A hinged cover guards a spin coater's bowl and opens 57°; this part is its top with the front and rear walls, while separate side pieces, 528 mm apart outside, close its ends, and 30 are needed a year. From the middle of the rear wall's outside at the bottom edge, three 46 mm hinge leaves are welded to that wall at x = 0 and ±237 with their pin 6 mm behind and 2 mm up, an earth screw (M4) sits at x = -198, 22 mm up, a handle with M4 threads 102 mm apart sits 565 mm forward and 24 mm up, and a 394 mm square pane 5 mm thick, centred 338 mm forward and held by eight M4 screws, each 184 mm from its middle one way and 98 mm the other, must show a 300 mm wafer centred at 336 mm. A nozzle head inside reaches 76 mm up, developer mist collects there, and 50 N on the front edge, carried at points 510 mm apart, may leave no bend.

I fold the top, front and rear as one profile from 1.5 mm 304 and polish it after welding. Both ends stay open, so the brake's tool can come out sideways past the inward lips; a box with lips on four sides would trap it. In the top, the joints with the side pieces lie on the flat, 10 mm from the side bends, where they can be ground and polished.

The cover is 88 mm high, which leaves 5.5 mm between the nozzle head and the pane inside. The upper 28 mm slopes at 45°. The window opening is 348 mm square, so at least 22 mm shows beyond the wafer all round and the pane still overlaps the steel by 23 mm. In front of it only a 24 mm strip of flat top remains, and the slope and wall beside it keep that strip stiff.

Leaning on the front edge gives 50 x 510 / 4 = 6,400 N mm. The wall's straight 56 mm alone would carry that at about 8 MPa.

The model, in build123d:

```python
"""Lid, drawn lying on its top. The origin is in the middle of the top's outside; z points down into the cover,
y toward the hinges, and x to the left as seen from the front, against the brief's x."""

import math
from build123d import *

SIDES = (-1, 1)
CLEAR = {3: 3.4, 4: 4.5, 5: 5.5, 6: 6.6}  # clearance holes
SHEET = 1.5
SEAM = 0.15
LID_W, LID_L, LID_SKIRT, LID_BEVEL, LID_LIP = 528, 565, 60, 28, 15
LID_H = LID_SKIRT + LID_BEVEL
LID_JOINT = 10  # from the side bevels to the welds
LID_EARTH = (-198, 22)
WINDOW_AT = 338
OPENING = 348
OPENING_R = 48
WINDOW_SCREWS = [(a * u, b * v) for u, v in ((184, 98), (98, 184)) for a in SIDES for b in SIDES]
BOW_POSTS = 102
BOW_UP = 24
CUT = Mode.SUBTRACT
UP = (0, 0, 1)
FRONT = (0, -1, 0)
BACK = (0, 1, 0)


def facing(way, x=0, y=0, z=0):
    """A place whose z axis points that way; on a wall, its y axis runs along z, here toward the rim."""
    across = (1, 0, 0) if way[2] else Vector(UP).cross(Vector(way))
    return Location(Plane((x, y, z), across, way))


def rod(d, z0, z1, mode=Mode.ADD):
    with Locations((0, 0, (z0 + z1) / 2)):
        Cylinder(d / 2, abs(z1 - z0), mode=mode)


def holes(places, d, z0, z1):
    with Locations(*places):
        rod(d, z0, z1, CUT)


def slab(w, h, z0, z1, r=0, mode=Mode.ADD):
    with BuildSketch(Plane.XY.offset(z0), mode=Mode.PRIVATE) as outline:
        RectangleRounded(w, h, r) if r else Rectangle(w, h)
    add(Solid.extrude(outline.sketch.face(), (0, 0, z1 - z0)), mode=mode)


def fold(turn, reach, t, half, *legs):
    """Folds legs from the edge of a flat that lies on z = 0 to t, with an inner radius of t.
    The edge lies reach along y, turned about z. A leg is (angle, flat length, half width at its root, at its tip)."""
    edge = Rot(Z=turn) * Pos(Y=reach)
    for angle, length, root, tip in legs:
        half, pivot = min(half, root), 2 * t if angle > 0 else -t
        section = Face(Wire.make_polygon([(-half, 0, 0), (half, 0, 0), (half, 0, t), (-half, 0, t)]))
        add(edge * Solid.revolve(section, abs(angle), Axis((0, 0, pivot), (angle, 0, 0))))
        edge = edge * Pos(Z=pivot) * Rot(X=angle) * Pos(Z=-pivot)
        flat = Face(Wire.make_polygon([(-root, 0), (root, 0), (tip, length), (-tip, length)]))
        add(edge * Solid.extrude(flat, (0, 0, t)))
        edge, half = edge * Pos(Y=length), tip


WINDOW_Y = LID_L / 2 - WINDOW_AT
LID_SETBACK = 2 * SHEET * math.tan(math.pi / 8)
LID_FLAT_X, LID_FLAT_Y = (size / 2 - LID_BEVEL - LID_SETBACK for size in (LID_W, LID_L))


def lid_skirt(turn, reach, half):
    """Bevel, wall and lip along one edge of the top. Bevels and lips are mitred; the front and rear walls cover the ends of the side walls."""
    lean, outside = math.sqrt(0.5), half + LID_SETBACK + LID_BEVEL
    bevel, root = LID_BEVEL / lean - 2 * LID_SETBACK, half + SHEET * lean - SEAM
    wall = outside - SHEET if turn % 180 else outside
    fold(turn, reach, SHEET, half - SEAM, (45, bevel, root, root + bevel * lean), (45, LID_SKIRT - LID_SETBACK - 2 * SHEET, wall, wall),
         (90, LID_LIP - 2 * SHEET, outside - 2 * SHEET, outside - LID_LIP))


with BuildPart() as lid:
    slab(2 * (LID_FLAT_X - LID_JOINT), 2 * LID_FLAT_Y, 0, SHEET)
    for turn in (0, 180):
        lid_skirt(turn, LID_FLAT_Y, LID_FLAT_X)
    with Locations((0, WINDOW_Y)):
        slab(OPENING, OPENING, 0, SHEET, OPENING_R, CUT)
        holes(WINDOW_SCREWS, CLEAR[4], 0, SHEET)
    holes([facing(BACK, s * BOW_POSTS / 2, -LID_L / 2, LID_H - BOW_UP) for s in SIDES], CLEAR[4], 0, SHEET)
    holes([facing(FRONT, -LID_EARTH[0], LID_L / 2, LID_H - LID_EARTH[1])], CLEAR[4], 0, SHEET)

result = lid.part
```
